Two toothed belts side by side lift a palletiser's mast. They wrap the far side of a pulley that has no flanges. If one goes slack it must not climb out of its teeth or wander onto the other.

- Datum: the pulley's axis, and the face of the aluminium drive plate that it stands on.
- Pulley: 100 mm diameter, from 12 to 72 mm above the plate.
- Belts: 25 mm wide, centred 27.5 and 56.5 mm above the plate. Their backs run at a radius of 52 mm; the teeth are 2.5 mm high.
- In normal running nothing may touch the belts.
- The plate is 20 mm thick, ends 98 mm from the axis on that side, and can be tapped.
- 40 a year.

A belt has to lift 2.5 mm to jump a tooth, so a fixed surface closer than that is enough. I put a block behind the middle of the wrap, with a shallow slot for each belt.

The slot floors lie 52.8 mm from the axis, 0.8 mm off the belts' backs. Each slot is 26 mm wide, half a millimetre free on either side. Between them stands a 3 mm rib, in the 4 mm gap that the belts leave. The rib and the outer lands come within 0.5 mm of the pulley, so a belt can't slip past.

The block is 40 x 20 mm and 76 high, which covers both belts. Two long M6 screws pass through it into the plate, 22 mm apart and behind the slots. It is milled from 6061 and hard-anodised, because a slack belt will rub on it.

The model, in FreeCAD:

```python
"""Belt keeper. Stands behind the lift's pulley: it keeps the two belts apart and in their teeth."""

import FreeCAD as App
import Part
from FreeCAD import Vector

SIDES = (-1, 1)
CLEAR = {4: 4.5, 5: 5.5, 6: 6.6, 8: 9, 10: 11, 12: 13, 16: 17.5, 18: 18.5, 20: 26}
BELT_T = 2
Z_BELT_W = 25
Z_BELT_Y = 14.5
PULLEY_D = 100
PULLEY_W = 60
PULLEY_Z = 12
BELT_MID = PULLEY_Z + PULLEY_W / 2
KEEPER, KEEPER_Y, KEEPER_SCREWS = (40, 20, 76), -60.5, 22
KEEPER_SLOT, KEEPER_GAP = Z_BELT_W + 1, 0.8  # the widest and thickest belt runs free in it

wide, thick, high = KEEPER
keeper = Part.makeBox(wide, thick, high, Vector(-wide / 2, KEEPER_Y - thick / 2, 0))

slot_depth = PULLEY_D / 2 + BELT_T + KEEPER_GAP
cuts = []
for s in SIDES:
    slot_z = BELT_MID + s * Z_BELT_Y - KEEPER_SLOT / 2
    cuts.append(Part.makeBox(wide, slot_depth, KEEPER_SLOT, Vector(-wide / 2, -slot_depth, slot_z)))
    cuts.append(Part.makeCylinder(CLEAR[6] / 2, high, Vector(s * KEEPER_SCREWS / 2, KEEPER_Y, 0)))

result = keeper.cut(cuts)
Part.show(result)
```
